- One of four legs under a writing desk; it must come off for transport. Datum: the centre of its top, 600 mm above the floor.
- Above is a rail, reaching 21 mm forward and 30 mm to the right of the datum. Two M6 bolts come down through it, 12 mm left and right and 4 mm behind, their tips 69 mm below the leg's top.
- Two rails to the rear leg meet the rear face, both centred on the datum from left to right: one 28 wide and 44 high, centred 22 mm down; one 20 × 32, centred 207 down. Each has two 8 mm dowels, 23 mm proud, 11 and 8 mm above and below its centre. Their ends are cut to suit.
- The user's knees are on the left.
- Loads: 150 N in any horizontal direction, 20 mm above the floor; 410 N down.
- Stands among teak furniture; 300 a year.

Bending grows toward the top, so the leg tapers: 48 × 36 mm at the top, 20 × 20 at the foot. The outer face stays upright; this sets the foot 14 mm outward and leaves more room for the user's legs.

It is beech, stained like teak and varnished, shaped on the router with long edges rounded 3 mm.

Each bolt runs into a cross dowel, a 10 mm steel nut in a hole bored from the rear face, 52 mm down. A sideways push gives 150 × 0.58 = 87 Nm at the top, or 2.4 kN in the bolt 36 mm from the edge it turns about.

Stress is about 9 MPa across the nut holes. Pushed from front to back, it is about 12 MPa at the lower rail's dowel holes. Both are low for beech. Between the bolt holes and the upper dowels 4.5 mm of wood remains.

CAD program (CadQuery, mm):

```python
"""Front right leg. The origin is on the floor, 600 mm below the datum; x runs to the right, y to the rear, z up."""

import cadquery as cq

UNDER = 600  # underside of the case
LEG_W, LEG_T, FOOT, BASE_R = 48, 36, 20, 3
TAPER = (LEG_T - FOOT) / 2 / UNDER  # slope of a leg's front and rear face
STRETCHER_H = 32
STRETCHER_Z = 393
UPPER_H = 44
UPPER_Z = UNDER - UPPER_H / 2
BOLT_HOLE = 7
BOLT_DEPTH = 72
BOLT_X, BOLT_Y = 12, 4  # from the middle of the leg
NUT_D, NUT_L, NUT_Z = 10, 20, 548
DOWEL_D, GLUE_ROOM = 8, 1
IN_LEG = 23  # a dowel's depth in a leg


def leg_thickness(z):
    return FOOT + 2 * TAPER * z


def leg(upright):
    """upright: the side, in x, that has no taper."""
    return (
        cq.Workplane("XY")
        .moveTo(upright * (LEG_W - FOOT) / 2, 0)
        .rect(FOOT, FOOT)
        .workplane(offset=UNDER)
        .rect(LEG_W, LEG_T)
        .loft(ruled=True)
        .edges()
        .filter(lambda e: e.Length() > UNDER / 2)
        .fillet(BASE_R)
    )


part = leg(1)

# Bolt holes, from the top
bolts = (
    cq.Workplane("XY", origin=(0, BOLT_Y, UNDER))
    .pushPoints([(-BOLT_X, 0), (BOLT_X, 0)])
    .circle(BOLT_HOLE / 2)
    .extrude(-BOLT_DEPTH)
)

# Cross holes for the nuts, open to the rear face
nuts = (
    cq.Workplane("XZ", origin=(0, BOLT_Y - NUT_L / 2, 0))
    .pushPoints([(-BOLT_X, NUT_Z), (BOLT_X, NUT_Z)])
    .circle(NUT_D / 2)
    .extrude(-LEG_T)
)

result = part.cut(bolts).cut(nuts)

# Dowel holes for the upper rail and the side stretcher
for z, height in ((UPPER_Z, UPPER_H), (STRETCHER_Z, STRETCHER_H)):
    for level in (z - height / 4, z + height / 4):
        bottom = leg_thickness(level) / 2 - IN_LEG - GLUE_ROOM
        dowel = (
            cq.Workplane("XZ", origin=(0, bottom, level))
            .circle(DOWEL_D / 2)
            .extrude(-LEG_T)
        )
        result = result.cut(dowel)
```
